- Sunk panel in a fixed, painted front below a vanity top; 2,000 a year.
- It fills a frame opening of 443 x 56 mm. The frame is 18 mm thick.
- All round, the frame has a groove 6 mm deep, from 4.3 to 9 mm in front of the frame's back.
- A 12 mm plywood board lies flat against the frame's back.
- A knob with a 16 mm foot sits at the panel's centre. Its M4 screw comes from behind the board and is 30 mm long, with a 1 mm washer; the knob's thread is 14 mm deep.
- People will tug the knob, expecting a drawer. The pull should go into the board and not into the frame.
- Steam and splashes; the paint must not crack along the joint.

A solid wood panel would swell and shrink across its width and break the paint line at the frame. Moisture-resistant MDF stays put and paints smoothly, so I rout the panel from 9 mm sheet.

Its back is flush with the frame's, so it bears on the plywood board. The knob's screw then clamps 21 mm of solid material, and a tug goes straight into the board. With the washer, 8 mm of the screw is left for the knob's thread. The hole is 4.5 mm.

The edge is rebated from behind, leaving a 4.5 mm tongue at the front that runs 5 mm into the groove all round. It has 1 mm to spare at the bottom of the groove and 0.2 mm in thickness, so the frame's joints can close. The body behind the tongue is 442 x 55 mm, half a millimetre clear on each side.

The model, in CadQuery:

```python
"""False front panel."""

import cadquery as cq

WIDTH = 1524
HEIGHT = 889
STONE, OVERHANG, LEG_H = 18, 10, 163
CASE_X = WIDTH / 2 - OVERHANG
CASE_H = HEIGHT - STONE - LEG_H
BOARD = 18
POST = 52
RAIL_X = CASE_X - POST
RAIL, TOP_RAIL, LOWER_H = 20, 26, 504
WAIST = RAIL + LOWER_H  # from the cabinet's underside up to the rail below this front
UPPER_H = CASE_H - TOP_RAIL - WAIST - RAIL
STACK_X, OUTER_STILE = 136, 21
BAY_IN, BAY_OUT = STACK_X + BOARD, RAIL_X - OUTER_STILE
M4_CLEAR = 4.5
GAP = 3
DRAWER_FLAT = 26
EDGE_W = 12
PANEL_T = 9
TONGUE = 4.5
TONGUE_L = 5
FALSE_W = BAY_OUT - BAY_IN - 2 * GAP
LOW_H = UPPER_H - 2 * GAP
width = FALSE_W
height = LOW_H
flat = DRAWER_FLAT
knob = True

w, h = width - 2 * (flat + EDGE_W), height - 2 * (flat + EDGE_W)
panel = (
    cq.Workplane("XY")
    .rect(w - 1, h - 1)
    .extrude(PANEL_T)
    .workplane(offset=PANEL_T, origin=(0, 0, 0))
    .rect(w + 2 * TONGUE_L, h + 2 * TONGUE_L)
    .extrude(-TONGUE)
) if False else (
    cq.Workplane("XY")
    .box(w - 1, h - 1, PANEL_T, centered=(True, True, False))
    .union(
        cq.Workplane("XY", origin=(0, 0, PANEL_T - TONGUE))
        .box(w + 2 * TONGUE_L, h + 2 * TONGUE_L, TONGUE, centered=(True, True, False))
    )
)
if knob:
    panel = panel.faces(">Z").workplane(origin=(0, 0, 0)).hole(M4_CLEAR)

result = panel
```
